The ankle of a walking robot is held by friction, and this part keeps its springs squeezed: three nested disc springs, 16.3 by 31.5 by 0.8 mm, which give 2,040 N together when the stack is 2.7 mm high. They sit round a 16 mm pin with an M5 thread in its end; taking that end as datum, the washer under the springs, 40 mm across, lies 4 mm behind it, and the patient's ankle allows no more than 5 mm in front. The force must come out the same on every ankle without adjustment, the joint moves at each step, and 120 are needed a year.

The springs' force depends on their height, so the cap must find its own place. It seats on the pin's end in a recess 1.3 mm deep. The washer lies 4 mm behind that end, which leaves 4 − 1.3 = 2.7 mm for the stack, however hard the screw is tightened.

The recess is 16.1 mm wide and centres the cap on the pin. A floor of 3.5 mm is left under it, within the 5 mm allowed, and takes a countersunk M5 screw whose head lies flush toward the ankle. The springs pull that screw with 2,040 N / 14.2 mm² = 144 MPa.

The outside is 40 mm, like the washer, so the springs are covered, and a 1.5 mm chamfer breaks the edge on the patient's side. Every face is round about one axis, so the cap is turned from 6061-T6 bar and anodised.

The model, in build123d:

```python
"""Ankle cap."""

import math
from functools import cache
from build123d import *

CLEAR = {3: 3.4, 4: 4.5, 5: 5.5, 6: 6.6}
HEADS = {"ISO4762": {3: (5.5, 3, 2.5), 4: (7, 4, 3), 5: (8.5, 5, 4), 6: (10, 6, 5)},
         "ISO7380": {3: (5.7, 1.65, 2), 4: (7.6, 2.2, 2.5), 5: (9.5, 2.75, 3)},
         "ISO10642": {3: (6.72, 1.86, 2), 4: (8.96, 2.48, 2.5), 5: (11.2, 3.1, 3)}}
SLIDER_W = 40
ANKLE_FACE = 155
SPACER_T = 1.5
BLADE_T = 3
PIVOT_D = 16
PIVOT_Z = (143.5, 159.5)
DISC_SPRING, DISC_SPRINGS, WASHER_T, ANKLE_CAP_T = (16.3, 31.5, 0.8, 1.1), 3, 1.5, 3.2  # DIN 2093 C, nested, each squeezed from 1.85 to 680 N, so that the ankle slips at 12 N m
BLADE_Z = ANKLE_FACE - SPACER_T - BLADE_T / 2
CUT = Mode.SUBTRACT


def closed(edges):
    face = Face(Wire(edges))
    return face if face.normal_at().Z > 0 else -face


def outline(*corners):
    """A face from corners (x, y) or (x, y, radius)."""
    turns, edges = [], []
    for k, corner in enumerate(corners):
        here, radius = Vector(corner[:2]), corner[2] if len(corner) > 2 else 0
        back, on = ((Vector(c[:2]) - here).normalized() for c in (corners[k - 1], corners[(k + 1) % len(corners)]))
        half = math.radians(back.get_angle(on)) / 2
        run = radius / math.tan(half)
        turns.append((here + back * run, here + on * run))
        if radius:
            edges.append(Edge.make_three_point_arc(turns[-1][0], here + (back + on).normalized() * (radius / math.sin(half) - radius), turns[-1][1]))
    edges += [Edge.make_line(a[1], b[0]) for a, b in zip(turns, turns[1:] + turns[:1]) if (a[1] - b[0]).length > 1e-6]
    return closed(edges)


def turned(*corners, mode=Mode.ADD, on=Plane.XY):
    """Revolves a section of corners (diameter, z) or (diameter, z, radius) about the plane's axis."""
    section = Plane(on.origin, x_dir=on.x_dir, z_dir=-on.y_dir) * outline(*[(c[0] / 2, *c[1:]) for c in corners])
    revolve(section, axis=Axis(on.origin, on.z_dir), mode=mode)


def rounds(d, spots, z0, z1, mode=Mode.ADD, on=Plane.XY):
    with Locations(*[on.location * Pos(x, y, (z0 + z1) / 2) for x, y in spots]):
        Cylinder(d / 2, abs(z1 - z0), mode=mode)


def holes(d, spots, z0, z1, on=Plane.XY):
    rounds(d, spots, z0, z1, CUT, on)


def cones(d, spots, z, way, on=Plane.XY):
    """90 degree sinks of diameter d at height z, which narrow in the given way."""
    with Locations(*[on.location * Pos(x, y, z) * Rot(0 if way > 0 else 180, 0, 0) for x, y in spots]):
        Cone(d / 2, 0.5, d / 2 - 0.5, align=(Align.CENTER, Align.CENTER, Align.MIN), mode=CUT)


def countersunk(m, spots, z0, z1, on=Plane.XY):
    holes(CLEAR[m], spots, z0, z1, on)
    cones(HEADS["ISO10642"][m][0], spots, z0, z1 - z0, on)


@cache
def make_ankle_cap():
    """Seats on the pin's end, and so squeezes the disc springs by a fixed amount.
    That end, the brief's datum, lies at Z = 143.5 here; the patient's ankle is toward -Z, the washer toward +Z."""
    face = BLADE_Z - BLADE_T / 2 - SPACER_T - WASHER_T - DISC_SPRING[3] - (DISC_SPRINGS - 1) * DISC_SPRING[2]
    back = PIVOT_Z[0] - ANKLE_CAP_T - 0.3
    with BuildPart() as part:
        turned((0, face), (SLIDER_W, face), (SLIDER_W, back + 1.5), (SLIDER_W - 3, back), (0, back))
        holes(PIVOT_D + 0.1, [(0, 0)], face, PIVOT_Z[0])
        countersunk(5, [(0, 0)], back, face)
    return part.part


result = make_ankle_cap()
```
